- Cushions a lift slide if it overruns its stroke; one at each end, so 2,000 a year.
- Sits on a fixed 4 mm steel pin that stands 4.5 mm out of a flat plate.
- The slide brings a flat aluminium face, square to its travel, which passes 0.5 mm above the plate.
- Distances from the pin's axis to that face: 4.5 mm at the end of the working stroke, and 3.7 mm when the slower of the two limit sensors has tripped. The buffer must not be touched before then, and metal must never meet metal.
- Load: a steady push of 48 N, or a 0.26 kg slide arriving at up to 0.57 m/s. The motor's rotor is belted to the slide and stops with it, which acts like a further 0.09 kg.
- Indoors, dry.

Contact has to come between 3.7 mm and the pin's own 2 mm radius. An outside diameter of 6 mm puts it at 3 mm: 1.5 mm past the stroke, and 0.7 mm after the later sensor has tripped. That happens to be a common tube, 6 × 4 in polyurethane, which is tough enough for repeated knocks, so the part is simply sawn to length.

It is 4.5 mm long, level with the pin's end, and the slide's face bears on 4 mm of that. The 4.04 mm bore slips over the pin and leaves room for a film of glue.

The wall is only 1 mm. It suits a slow overrun or a stalled push; a full-speed arrival, rotor included, brings (0.26 + 0.09) × 0.57² / 2 = 0.06 J, and whether the wall survives that repeatedly has to be tested.

The model, in build123d:

```python
"""Buffer."""

from build123d import *

BASE_T = 7.5
STOP_L = 12
BUFFER_D, BUFFER_BORE, BUFFER_H = 6, 4.04, STOP_L - BASE_T


def section(points, plane=Plane.XZ):
    with BuildSketch(plane) as sketch:
        with BuildLine():
            Polyline(*points, close=True)
        make_face()
    return sketch.sketch


def turned(points):
    """A round piece from its half section, (radius, height)."""
    with BuildPart() as part:
        revolve(section(points), Axis.Z)
    return part.part


inside = BUFFER_BORE
outside = BUFFER_D
height = BUFFER_H

result = turned([(inside / 2, 0), (outside / 2, 0), (outside / 2, height), (inside / 2, height)])
```
